Our feed-tearing rollers are tubes, 168 mm outside, with three toothed combs welded lengthwise, 120° apart. Each comb is 5 mm thick, its back reaches a radius of 104 mm and its teeth 155 mm. On their own the combs can fold over sideways, and long stalks ride round in the spaces between them.

Design a piece that goes between two neighbouring combs and cures both. It will be repeated five times along each space, so 45 times per robot and 2,700 times a year; cost per piece matters. It has to go on after the combs are welded.

The finished roller is pushed through an opening of 165 mm radius. If it jams, the full 150 N m may end on a single tip. Feed is wet and sometimes holds stones.

A third of a ring fills the space between two combs. Its inner edge lies on the tube at 84 mm radius, its outer edge follows the combs' backs at 104 mm, and its ends butt against both combs, so each comb is propped from both sides. Being a sector, it is simply laid on from outside after the combs are in place. The weld beads at the combs' feet lie just where its two inner corners come, and a bead with 4 mm legs holds a piece with sharp corners about 3 mm off the tube. So both inner corners are cut off by 6 mm at 45°. That clears such a bead by about 1.4 mm, and leaves 14 mm of each end to prop the comb.

In the middle stands one tooth, reaching 155 mm like the combs, to catch stalks between them. One flank is nearly radial and leans back slightly; the other slopes away as a long back that supports the tip.

150 N m at 155 mm is 970 N. At the rim the tooth is about 40 mm wide, so the stress there is 970 × 51 / 792 mm³ = 62 MPa in 3 mm sheet. The tooth tapers faster than the moment falls, so the worst place is 8 mm below the tip, where it is 10.9 mm wide: 970 × 8 / 59.4 mm³ = 131 MPa. S355 yields at 355 MPa and still has room for stones.

At 2,700 a year a flat part nested on the laser, with no folds or holes, is the cheapest I can make without a die. It is painted with the roller.

The model, in CadQuery:

```python
"""Roller star. A third of a star: it is laid on the tube between two combs, and braces them."""

import cadquery as cq

ROLLER_D = 168
COMBS = 3
COMB_T = 5
TINE_R = 155
STAR_RIM = 104
STAR_T = 3
STAR_SNIPE = 6  # off the inner corners, to clear the combs' weld beads

tine = (
    cq.Workplane("XY")
    .polyline([(80, -14), (TINE_R, 0), (TINE_R - 1, 6), (80, 42)])
    .close()
    .extrude(STAR_T / 2, both=True)
)
bore = cq.Workplane("XY").circle(ROLLER_D / 2).extrude(STAR_T, both=True)
slots = (
    cq.Workplane("XY")
    .polarArray(STAR_RIM, 180 / COMBS, 360, COMBS)
    .rect(STAR_RIM, COMB_T)
    .extrude(STAR_T, both=True)
)

reach = COMB_T / 2 + STAR_SNIPE  # of the 45 degree cuts, from the middle of a comb's foot
snipe = (
    cq.Workplane("XY")
    .polyline([(reach, 0), (-reach, 2 * reach), (-reach, -2 * reach)])
    .close()
    .extrude(STAR_T, both=True)
    .val()
)
snipes = (
    cq.Workplane("XY")
    .polarArray(ROLLER_D / 2, 180 / COMBS, 360, COMBS)
    .eachpoint(lambda loc: snipe.moved(loc), True)
)

star = (
    cq.Workplane("XY")
    .circle(STAR_RIM)
    .extrude(STAR_T / 2, both=True)
    .union(tine)
    .cut(bore)
    .cut(slots)
    .cut(snipes)
)

result = star.solids(">X")
```
